- Keeps a rubber tyre on the hub of a small crawler wheel, on the outer side.
- 1,200 needed a year.
- Datum: the hub's outer face, at 0, counted outwards.
- Hub: a 40 mm boss stands 11 mm out of that face. Three M5 threads lie on a 66 mm circle.
- Tyre: its seat is 90 mm in diameter. From 0 to 3 mm it has a recess of 98.4 mm for this part.
- A larger wheel can be clamped against the end of the boss at 11 mm, and must touch the boss only. Its neck is 40 mm in diameter there.
- Side load on the tyre: up to 150 N outwards.
- Sewage, grit and scraping along pipe walls.

The tyre needs a lip outside its 90 mm seat. A rim of 98 mm gives one 4 mm high and drops into the tyre's recess with 0.2 mm all round. The rim is 3 mm thick, level with the rubber.

From there the outside rises as a cone to 10.8 mm at the boss, so only the screw heads, whose outer edges stand up to 1.5 mm proud, can catch on a pipe joint. It ends 0.2 mm short of the boss, which leaves the larger wheel seated on the hub alone. The 40.1 mm bore centres the disc on the boss.

Three M5 screws sit in counterbores that leave 3 mm under the heads. The 150 N acts where the tyre meets the pipe wall, so they don't share it equally. At worst it pulls on the lip, 47 mm from the axis, beside one screw, and tips the disc about the far edge of the hub's face, at 45 mm. That screw then takes 150 x (45 + 47) / (45 + 33) = 177 N, which is little for an M5, so their number comes from holding the rim down evenly.

It is turned from 6061-T6. The three holes are the only work off the axis.

CAD program (CadQuery, mm):

```python
"""Wheel disc. The hub's outer face, the brief's 0, lies at z = 97 here; z runs outwards."""

import cadquery as cq

CLEARANCE = {2: 2.4, 2.5: 2.9, 3: 3.4, 4: 4.5, 5: 5.5, 6: 6.6, 8: 9}  # ISO 273
COUNTERBORE = {2: 4.4, 2.5: 5.3, 3: 6.2, 4: 7.5, 5: 9.5}
LEAD = 0.5  # lead-in of bores and shaft ends
HUB_FLANGE = 98
HUB_BOSS = 40
HUB_Y = 108
DISC_Y, DISC_PCD, DISC_SEAT_Y = 97, 66, 100

outside = [(HUB_FLANGE / 2, DISC_Y), (HUB_FLANGE / 2, DISC_Y + 3), (HUB_BOSS / 2 + 3, HUB_Y - 0.2)]
bore = (HUB_BOSS + 0.1) / 2
inside = [(bore + LEAD, DISC_Y), (bore, DISC_Y + LEAD), (bore, HUB_Y - 0.2)]

cone = (
    cq.Workplane("XZ")
    .polyline(outside + inside[::-1])
    .close()
    .revolve(360, (0, 0), (0, 1))
    .copyWorkplane(cq.Workplane("XY", origin=(0, 0, HUB_Y)))
    .polarArray(DISC_PCD / 2, 0, 360, 3)
    .cboreHole(CLEARANCE[5], COUNTERBORE[5], HUB_Y - DISC_SEAT_Y)
)

result = cone
```
